Needed: 200 a year of a removable cover for the valve compartment in a robot arm's elbow.

Datum: the lower rear screw thread, on the compartment's flat rim; u forward, v up.

1. Four M4 threads, 11 mm deep, at (0, 0), (129, 0.5), (143, 127) and (13.5, 127).
2. The rim's outer outline runs tangent round four circles: centres (23, 21), (113, 27) and (33, 103) with radius 36, and (127, 113) with radius 26. The rim is 10 mm wide.
3. A solid NBR rubber gasket, cut from 1.2 mm sheet, lies on the rim, 1 mm thick when squeezed. It extends 1 mm outside that outline.
4. The valves end 33 mm below the rim. The compartment is vented, so there is no pressure to hold.
5. Sanding dust, IP54. The cover moves with the arm and carries only its own weight.
6. A mechanic takes it off with a hex key to reach the valves.

Sealing decides this shape. The four screws stand almost 130 mm apart, and between them the cover itself must keep the gasket squeezed. I therefore leave a solid rim, 11 mm wide at the joint, and hollow only the middle. The roof there is 3 mm thick and the whole cover 14 mm high. The outline follows the gasket, 1 mm outside the casting's rim.

Sealing also decides the material. Squeezed from 1.2 to 1 mm, solid rubber of about 4 MPa pushes with 0.67 MPa, or 6.7 N per mm along the 10 mm rim. A nylon bar of 11 x 14 mm (1700 MPa, 2515 mm⁴), held at both ends of 130 mm, would bow 6.7 x 130⁴ / (384 x 1700 x 2515) = 1.2 mm. The squeeze is only 0.2 mm, so midway between the screws the gasket would hardly be pressed and the joint would miss IP54. The cover is therefore of aluminium. At 69000 MPa the same bar bows 0.03 mm, and 0.17 mm of the squeeze is left midway. Each screw holds down about 130 mm of rim, with 0.9 kN. An M4 gives that at only 0.7 N m, so the screws need thread locker.

The cover is milled from 16 mm plate of aluminium 6061-T6, which needs no casting tool for 200 a year. It weighs 0.33 kg, against 0.12 kg in printed nylon. It is painted afterwards.

Each M4 screw passes a 4.6 mm hole and seats on 6 mm of solid aluminium. With 1 mm of gasket, an M4 x 14 screw reaches 7 mm into the thread. Its head lies in a 7.6 mm counterbore, below the outer face, where a hex key still reaches it. The sides lean in 6° and run into a 7 mm round edge.

The model, in CadQuery:

```python
"""Elbow cover, milled from aluminium: nylon would bow off the gasket. X is forward, Z up, and the outside looks to -Y; the brief's datum, the lower rear thread at the rim, lies at (145, -155, -69)."""

import math
import cadquery as cq

GASKET_T = 1
SIDE_BOX = [(168, -48, 36), (258, -42, 36 + 6), (272, 44, 26), (178, 34, 36)]
SIDE_BOX[1] = (258, -42, 36)
SIDE_BOX_FACE, SIDE_COVER_T = -155, 14


def hull(circles, inset=0.0):
    """The outline that runs anticlockwise round circles (u, v, r), as its arcs: centre, radius, first angle, sweep."""
    circles, normals = [(u, v, r - inset) for u, v, r in circles], []
    for (u, v, r), (u2, v2, r2) in zip(circles, circles[1:] + circles[:1]):
        normals.append(math.atan2(v2 - v, u2 - u) + math.asin((r - r2) / math.hypot(u2 - u, v2 - v)) - math.pi / 2)
    return [((u, v), r, a, (b - a) % math.tau) for (u, v, r), a, b in zip(circles, normals[-1:] + normals[:-1], normals)]


def on_arc(arc, part):
    (u, v), r, first, sweep = arc
    return u + r * math.cos(first + part * sweep), v + r * math.sin(first + part * sweep)


def outline(plane, circles, inset=0.0):
    arcs = hull(circles, inset)
    wire = plane.moveTo(*on_arc(arcs[0], 0))
    for k, arc in enumerate(arcs):
        if k:
            wire = wire.lineTo(*on_arc(arc, 0))
        wire = wire.threePointArc(on_arc(arc, 0.5), on_arc(arc, 1))
    return wire.close()


def spaced(circles, inset, count, shift=0.0):
    """Places at even steps along an outline, to the half millimetre."""
    wire = outline(cq.Workplane("XY"), circles, inset).val()
    return [(round(2 * p.x) / 2, round(2 * p.y) / 2) for p in (wire.positionAt((k + shift) / count) for k in range(count))]


SIDE_COVER_SCREWS = spaced(SIDE_BOX, 5, 4, 0.2)

face = SIDE_BOX_FACE - GASKET_T
rim = cq.Workplane("XZ", origin=(0, face, 0))
outside = cq.Workplane("XZ", origin=(0, face - SIDE_COVER_T, 0))

cover = outline(rim, SIDE_BOX, -1).extrude(SIDE_COVER_T, taper=6).faces("<Y").edges().fillet(7)
pocket = outline(cq.Workplane("XZ", origin=(0, face, 0)), SIDE_BOX, 10).extrude(SIDE_COVER_T - 3)
cover = cover.cut(pocket)
cover = cover.copyWorkplane(outside).pushPoints(SIDE_COVER_SCREWS).cboreHole(2 * 2.3, 2 * 3.8, SIDE_COVER_T - 6)

result = cover
```
